This is the propeller on top of each rotor pair of a cinema drone. It lifts when turning anticlockwise, seen from above.

- Thrust: about 20 N in hover at no more than 0.6 N m, and 32 N at full power within 1.0 N m.
- Speed: up to 9,830 rpm unloaded, with the packs fully charged.
- Seat: a flat motor face with a 3.96 mm pilot standing 6.4 mm high and two M3 threads 12 mm apart. A 2 mm clamping cover lies on top, flush with the pilot. The face tops a 20 mm boss; the motor round it, 56 mm across, lies 6 mm lower.
- Room: the nearest rotor axis is 676 mm away, and the whole machine, with axes 709 mm apart, must stay inside 1.2 m.
- It must be balanced before fitting.
- Outdoors, dry; blades get knocked and replaced.
- 800 a year, plus spares, at low cost.

Room would allow blades up to 490 mm, but torque for a given thrust grows with diameter, and the motor allows only 0.6 N m in hover. I settle on 381 mm; thrust and torque are to be measured.

At 800 a year plus spares, a mould pays. Glass-filled nylon is stiff for a moulding and takes knocks. The blade twists from 26 degrees at 50 mm radius to 13 at the tip. It is widest, 35 mm seen from above, at 60 mm radius and thins from 3.6 mm at the root to 1.3 mm. Its edges stay 0.9 mm thick so that the nylon fills them.

The hub is 22 mm across and 4.4 mm high, which with the 2 mm cover matches the pilot. The sprue enters at the hub's centre, feeds both blades alike, and is drilled away with the 4 mm pilot hole. Sanding the heavier blade balances it. Root fatigue needs a spin test.

The part in CadQuery (millimetres):

```python
"""Upper propeller."""

from math import radians, tan
import cadquery as cq

CLEAR = {3: 3.4, 4: 4.5}  # clearance holes, by thread
SIDES = (-1, 1)
PROP_R = 190.5
PROP_HUB = 4.4
PROP_HUB_D = 22
PROP_PILOT = 4
PROP_BOLTS = 12
BLADE = [(0, 7, 7, 0, 3.6), (10, 7, 7, 3, 3.6), (20, 6.5, 6.5, 11, 3.6), (30, 7.5, 7, 20, 3.5), (40, 10.5, 12, 25, 3.4), (50, 13, 19, 26, 3.3),
    (60, 13.5, 21.5, 25, 3.2),
         (72, 13, 20.5, 23, 3), (88, 12, 18.5, 21, 2.8), (108, 10.5, 16, 19, 2.5), (130, 9, 13, 17, 2.2), (152, 7, 10, 15, 1.9), (172, 5, 7, 14, 1.6),
         (180, 4.3, 5.6, 13.6, 1.5), (186, 3.6, 4.2, 13.3, 1.4), (PROP_R, 3, 3, 13, 1.3)]
BLADE_EDGE = 0.9  # blunt edges let the blade fill


def blade_stations(hand):
    """From tip to tip: x, the two edges in y, the slope across, the thickness. hand 1 lifts when it turns anticlockwise."""
    return [(s * r, *((-trail, lead) if s * hand > 0 else (-lead, trail)), s * hand * tan(radians(angle)), thick)
            for s, rows in ((-1, BLADE[:0:-1]), (1, BLADE)) for r, lead, trail, angle, thick in rows]


def propeller_blank(hand):
    sections = []
    for x, y0, y1, slope, thick in blade_stations(hand):
        crown = 0.5 + 0.15 * slope / max(abs(slope), 0.1)  # thickest toward the leading edge
        over, under = [[(y, slope * y + s * BLADE_EDGE / 2 + share * rise * (thick - BLADE_EDGE))
            for y, rise in ((y0, 0), (y0 + crown * (y1 - y0), 1), (y1, 0))] for s, share in ((1, 0.8), (-1, -0.2))]
        section = (
            cq.Workplane("YZ", origin=(x, 0, 0))
            .spline(over, parameters=[0, 0.5, 1])
            .lineTo(*under[2])
            .spline([under[1], under[0]], parameters=[0, 0.5, 1], includeCurrent=True)
            .close()
        )
        sections.append(section.val())
    hub = cq.Workplane("XY", origin=(0, 0, PROP_FOOT)).circle(PROP_HUB_D / 2).extrude(PROP_HUB)
    return cq.Workplane(obj=cq.Solid.makeLoft(sections)).union(hub)


PROP_FOOT = 0.8 - PROP_HUB / 2  # the hub's underside
hand = 1

foot = cq.Workplane("XY", origin=(0, 0, PROP_FOOT))
pilot = foot.circle(PROP_PILOT / 2).extrude(PROP_HUB)
bolts = foot.pushPoints([(s * PROP_BOLTS / 2, 0) for s in SIDES]).circle(CLEAR[3] / 2).extrude(PROP_HUB)

result = propeller_blank(hand).cut(pilot).cut(bolts)
```
